A lidar hangs in a yoke made of two upright plates, 30 mm apart, and at each side the yoke turns on a shaft. This block joins plates and shaft.

From the tilt axis, each plate has 4.3 mm holes 30 mm above and 17 mm below, 7 mm inward of the shaft's flange face. The plates are only 20 to 25 mm wide there, and cables hang inside them. The flange has a pilot 10 mm across and 2 mm long, and four M3 threads, 6 mm deep, on an 18 mm square. A 5 mm stop pin must stand out toward the shaft, 22.5 mm from the axis and 15° clockwise from upright, seen from the shaft; the drive at its peak presses it with 47 N. Each block carries about 18 N in a hard landing. 80 a year, one pattern for both sides.

Loads are small, so the threads and the gap between the plates set the size. The block is milled from aluminium 6061-T6, 30 mm wide to fill the gap and 59 mm high, which leaves 6 mm beyond each plate screw.

It is 14 mm thick, so the M4 threads lie in mid-thickness with 5 mm of metal on either side. That also keeps it at least 6 mm inside the plates' inner edge, away from the cables.

The M4 holes enter from both sides. Each is threaded 9 mm deep and drilled to 11 mm, and opposite holes end about 8 mm apart.

The four flange screws pass right through from the inner face; at 20 mm long they fill the flange's threads. A 10 mm bore centres the block on the shaft. Both blocks have the stop pin's hole, though only one gets a pin, so that one pattern serves both sides.

CAD program (CadQuery, mm):

```python
"""Yoke block. z runs along the tilt axis, out toward the shaft, and x points up; the shaft's flange face lies at z = -7."""

import math
import cadquery as cq

PITCH = {2.5: 0.45, 3: 0.5, 4: 0.7, 5: 0.8}
CLEAR = {3: 3.4, 4: 4.5}
LEAD_IN = 0.5
PIN_PRESS = 0.02
FLANGE_Z = -7
FLANGE_SQUARE = 18
FLANGE_PILOT = 10
JOINT_SCREW_R = 22.5
TILT_PIN = -15
STOP_D = 5
YOKE_GAP = 30
YOKE_BLOCK, YOKE_BLOCK_SCREWS = 14, (30, -17)


def polar(r, angle):
    return r * math.cos(math.radians(angle)), r * math.sin(math.radians(angle))


def facing(x, y, z, way):
    """A place on a face whose normal is way."""
    return cq.Workplane(cq.Plane(origin=(x, y, z), xDir=(1, 0, 0), normal=way))


def tap(places, d, depth):
    """A blind thread, drilled three pitches deeper."""
    return places.cboreHole(d - PITCH[d], d, depth, depth + 3 * PITCH[d])


def flange_seat(body, thick, pin_angle):
    """Pilot bore, screw holes and stop pin hole of a piece that a joint's shaft is screwed to."""
    return (
        body.faces(">Z")
        .workplane(origin=(0, 0, FLANGE_Z))
        .cskHole(FLANGE_PILOT, FLANGE_PILOT + 2 * LEAD_IN, 90)
        .rarray(FLANGE_SQUARE, FLANGE_SQUARE, 2, 2)
        .hole(CLEAR[3])
        .pushPoints([polar(JOINT_SCREW_R, pin_angle)])
        .hole(STOP_D - PIN_PRESS)
    )


up, down = YOKE_BLOCK_SCREWS
part = (
    cq.Workplane("XY", origin=((up + down) / 2, 0, FLANGE_Z))
    .rect(up - down + 12, YOKE_GAP)
    .extrude(-YOKE_BLOCK)
    .edges("|Z")
    .fillet(1)
)
part = flange_seat(part, YOKE_BLOCK, TILT_PIN)
for s in (-1, 1):
    side = facing(0, s * YOKE_GAP / 2, FLANGE_Z - YOKE_BLOCK / 2, (0, s, 0))
    part = tap(part.copyWorkplane(side).pushPoints([(x, 0) for x in YOKE_BLOCK_SCREWS]), 4, 9)

result = part
```
